Commands from a 38 kHz infrared handset enter a toy robot through one window in its chest, and must reach a receiver deep behind it even when the handset is off to one side. Take the floor of the window's seat as datum. The seat is open to the front and 7.06 mm across, with a 6.4 mm hole behind it, and the window is glued into it. A protecting frame's face lies about 5 mm in front. The receiver's board is 15.1 mm behind; the 4.6 mm next to the board belong to the receiver. A soft sleeve, 4.8 mm inside and 6.2 mm outside, presses on the window's back and surrounds the way to the receiver. The robot is used indoors, and 100,000 are made a year.

A plain disc would leave the receiver looking down a narrow sleeve more than 10 mm long, and light from the side would be lost on its black wall. So window and light pipe are one piece, moulded in dark polycarbonate that passes infrared.

The head is 7 mm across and domed to 3.2 mm, to take in light from several sides. A solid stem 10.4 mm long leads it on and ends 4.7 mm from the board, just clear of the receiver's space. The stem is 3.8 mm thick at the head and tapers by 0.6° a side so that it leaves the mould. That keeps about 0.5 mm of air to the sleeve, which the pipe needs to reflect light inside itself. The flat ring round the stem takes the sleeve's pressure. This pushes the window forward, and only the glue round the head holds it in the seat; the stem must stay free of glue. The tool is polished, since a rough stem would leak light.

The part in FreeCAD (millimetres):

```python
"""Receiver window. Its stem pipes the handset's light, from whatever side it comes, to the receiver."""

import math
import FreeCAD as App
import Part
from FreeCAD import Vector

RIB_DRAFT = 0.6
RECEIVER_D = 7
PIPE_D = 3.8
PIPE_LONG = 10.4


def tan(degrees):
    return math.tan(math.radians(degrees))


def dome(r, low, high):
    """The end of a turned profile: a spherical cap from radius r at low to the axis at high."""
    ball = (r**2 + (high - low) ** 2) / (2 * (high - low))
    middle = Vector(r / 2, 0, high - ball + math.sqrt(ball**2 - r**2 / 4))
    return Part.Arc(Vector(0, 0, high), middle, Vector(r, 0, low)).toShape()


r = RECEIVER_D / 2
outline = Part.makePolygon([
    Vector(r, 0, 2.3),
    Vector(r, 0, 0.2),
    Vector(r - 0.2, 0, 0),
    Vector(PIPE_D / 2, 0, 0),
    Vector(PIPE_D / 2 - PIPE_LONG * tan(RIB_DRAFT), 0, -PIPE_LONG),
    Vector(0, 0, -PIPE_LONG),
    Vector(0, 0, 3.2),
])
profile = Part.Face(Part.Wire([dome(r, 2.3, 3.2)] + outline.Edges))
window = profile.revolve(Vector(0, 0, 0), Vector(0, 0, 1), 360)

result = window
Part.show(result)
```
